- Takes torque from a gear wheel, through a machine wall, to a clamped crank.
- Datum: the pinion's axis; positive toward the crank.
- Two 32005 bearings (bore 25, corner 0.6): inner rings at −42.5 to −27.5 and 28.5 to 43.5. Load centres at −30 and 31.
- Wheel: bore 28.00 from −27.5 to −14, keyway 6 wide.
- The pinion's end comes within 18.7 mm of this shaft's axis.
- Seal lip for a 25 mm shaft, between 60 and 68.
- Crank: bore 22.02 from a shoulder at 70, keyway 6 wide; clamp screws cross at 91, 109 and 122; an M8 end screw draws it on.
- Loads: 70 N m reversing, 95 in an emergency stop; 4000 N radial at 88, occasional. 750 rpm.
- 2,000 a year.

Bending decides this shaft. The 4000 N act 57 mm beyond the front bearing's centre: 228 N m, or 148 MPa in a 25 mm section. I turn it from 42CrMo4 that is bought quenched and tempered, and grind a 0.6 mm fillet at that bearing's shoulder, as large as its corner allows.

Between the bearings a 31 mm collar gives the wheel and the front bearing their shoulders, and still passes the pinion with 3.2 mm to spare. The wheel's seat is 28.05 mm, so the press fit carries the reversing torque and the key only backs it up. The seat stops 0.5 mm short of the wheel's back, so the rear bearing bears on the wheel itself.

The seal's land is hardened. Its edge at 70 is too blunt for the lip: the chamfer starts at 24 mm, and a 25 mm seal wants a lead-in from about 22.5, which would leave the crank no shoulder. So the shaft enters the seal under a thin tapered sleeve, slipped over the 22 mm end and growing to 25.1 mm at the shoulder; the sleeve comes off before the crank goes on. The 22 mm end is 54 long and reaches under all three clamp screws. Its keyway, 45 mm long, sets the crank's angle.

The model, in FreeCAD:

```python
"""Output shaft."""

import math
import FreeCAD as App
import Part
from FreeCAD import Vector

PITCH = {2.5: 0.45, 3: 0.5, 4: 0.7, 5: 0.8, 6: 1, 8: 1.25, 10: 1, 12: 1.75}  # metric coarse, but for M10, which is fine
BEARING_FIT = 0.02
OUTPUT_BEARING_BORE, OUTPUT_BEARING_WIDE, OUTPUT_BEARING_CORNER = 25, 15, 0.6  # 32005
SHIM = 0.5
WHEEL_SEAT, WHEEL_FRONT, WHEEL_BACK = 28, -14, -27.5
WHEEL_FIT = 0.05  # the wheel is pressed on warm; its fit carries the reversing torque, and the key backs it up
PILOT_Z = 44
OUTPUT_END = (22, 54)
OUTPUT_SHOULDER = 70  # the crank needs this step, too blunt for the seal's lip, so the shaft is fitted under a tapered sleeve
OUTPUT_INNER = PILOT_Z - SHIM - OUTPUT_BEARING_WIDE
OUTPUT_SHAFT = [(OUTPUT_BEARING_BORE + BEARING_FIT, WHEEL_BACK - OUTPUT_BEARING_WIDE, 0.8),
                (OUTPUT_BEARING_BORE + BEARING_FIT, WHEEL_BACK + 0.5),
                (WHEEL_SEAT + WHEEL_FIT, WHEEL_BACK + 0.5, 0.5),
                (WHEEL_SEAT + WHEEL_FIT, WHEEL_FRONT),
                (31, WHEEL_FRONT, 0.2),
                (31, OUTPUT_INNER, 0.3),
                (OUTPUT_BEARING_BORE + BEARING_FIT, OUTPUT_INNER),
                (OUTPUT_BEARING_BORE + BEARING_FIT, OUTPUT_SHOULDER, 0.5),
                (OUTPUT_END[0], OUTPUT_SHOULDER),
                (OUTPUT_END[0], OUTPUT_SHOULDER + OUTPUT_END[1], 0.8),
                (0, OUTPUT_SHOULDER + OUTPUT_END[1]),
                (0, WHEEL_BACK - OUTPUT_BEARING_WIDE)]
OUTPUT_FILLET = OUTPUT_BEARING_CORNER  # at the shoulder of the crank's bearing, as large as its cone allows
# Keyways (wide, start, end, floor) on the shaft's +y side; floor is measured from the axis
WHEEL_KEYWAY = (6, WHEEL_BACK + 1.5, WHEEL_BACK + 15.5, 10.5)
CRANK_KEYWAY = (6, OUTPUT_SHOULDER + 4, OUTPUT_SHOULDER + 49, 7.5)  # DIN 6885; it sets the crank's angle
OUTPUT_HOLE = (8, 19)  # centre thread: diameter, depth


def contour(corners):
    """Corners (diameter, z) or (diameter, z, chamfer) of a closed turned section, as points (diameter, z)."""
    points = []
    for k, (d, z, *size) in enumerate(corners):
        for near in (corners[k - 1], corners[(k + 1) % len(corners)]) if size else ():
            share = size[0] / math.hypot((near[0] - d) / 2, near[1] - z)
            points.append((d + share * (near[0] - d), z + share * (near[1] - z)))
        points += [] if size else [corners[k]]
    return points


def turned(corners):
    points = [Vector(d / 2, 0, z) for d, z in contour(corners)]
    face = Part.Face(Part.makePolygon(points + points[:1]))
    return face.revolve(Vector(0, 0, 0), Vector(0, 0, 1), 360)


def drill(d, depth, top):
    """A tapped blind hole going down from the height top, with its core drilled deeper than the thread."""
    core, deep = d - PITCH[d], depth + 2.5 * PITCH[d]
    return turned([(0, top - deep - 0.3 * core), (core, top - deep), (core, top - depth),
                   (d, top - depth), (d, top), (0, top)])


def keyway_slot(wide, start, end, floor):
    r = wide / 2
    low, high = start + r, end - r
    a, b = Vector(-r, floor, low), Vector(-r, floor, high)
    c, d = Vector(r, floor, high), Vector(r, floor, low)
    outline = [Part.LineSegment(a, b), Part.Arc(b, Vector(0, floor, end), c),
               Part.LineSegment(c, d), Part.Arc(d, Vector(0, floor, start), a)]
    wire = Part.Wire([curve.toShape() for curve in outline])
    return Part.Face(wire).extrude(Vector(0, 6, 0))


shaft = turned(OUTPUT_SHAFT)
shoulder = [e for e in shaft.Edges
            if isinstance(e.Curve, Part.Circle)
            and abs(e.CenterOfMass.z - OUTPUT_INNER) < 1e-4
            and abs(e.Curve.Radius - (OUTPUT_BEARING_BORE + BEARING_FIT) / 2) < 1e-4]
shaft = shaft.makeFillet(OUTPUT_FILLET, shoulder)
for keyway in (WHEEL_KEYWAY, CRANK_KEYWAY):
    shaft = shaft.cut(keyway_slot(*keyway))
shaft = shaft.cut(drill(*OUTPUT_HOLE, OUTPUT_SHOULDER + OUTPUT_END[1]))

result = shaft
Part.show(result)
```
